Something has to keep a spur pinion from sliding off its gearbox shaft. Take the pinion's free end face as zero.

The shaft is 32 mm in diameter and ends 1 mm inside that face, with an M10 thread in its centre. The pinion's bore has a 0.8 mm chamfer, and its keyway reaches 19.3 mm from the axis, 10 mm wide. Outside the face there are 14 mm to a steel wall that the pinion travels along. A fixed rack's tooth tips pass 28.5 mm from the axis, so stay inside that radius. The screw will be an M10 button head, 5.5 mm high and 17.5 mm across, set with thread locker.

Straight teeth give no steady end thrust, only vibration and shocks when the load reverses. Greasy surroundings; 200 a year.

A plain washer-like disc is enough, since no steady thrust acts. I laser-cut it from 4.8 mm S235 plate and have it zinc-plated.

It must press on the pinion's face, not on the shaft. The shaft ends 1 mm lower, so a flat disc bridges that gap without a step to machine. The chamfered bore is 33.6 mm at its mouth. With 42 mm outside diameter the disc rests on a ring 4.2 mm wide. It also covers the corners of the keyway, which lie √(19.3² + 5²) = 19.9 mm from the axis against the disc's 21 mm.

The rack's tips are 7.5 mm further out. Along the shaft, disc and screw head take 4.8 + 5.5 = 10.3 mm of the 14 mm, so 3.7 mm remain to the wall. That rules out a much thicker disc, while thinner sheet would dish into the gap sooner as the screw is tightened. The hole is 11 mm, normal clearance for M10.

This disc would dish too at the usual torque of an M10 screw. The head presses at a mean radius of 7.1 mm and the pinion's face holds from 16.8 mm, 9.7 mm further out. With 15.5 mm of steel from hole to rim, S235 gives way at about 2π × 235 × (4.76² / 4) × 15.5 / 9.7 = 13,400 N. Some 50 N m, usual for an 8.8 screw, would pull with 50 / (0.2 × 0.010) = 25,000 N and bend the disc down toward the shaft. So tighten the screw to 15 N m only. That gives 7,500 N, enough where no steady thrust acts, and the thread locker keeps the screw from working loose.

The part in CadQuery (millimetres):

```python
"""End disc."""

import cadquery as cq

PLATE_5 = 4.76
CLEAR = {3: 3.4, 4: 4.5, 5: 5.5, 6: 6.6, 8: 9, 10: 11, 12: 13.5, 16: 17.5}  # ISO 273
END_DISC = 42

bore = CLEAR[10]
d = END_DISC

result = cq.Workplane("XY").circle(d / 2).circle(bore / 2).extrude(PLATE_5)
```
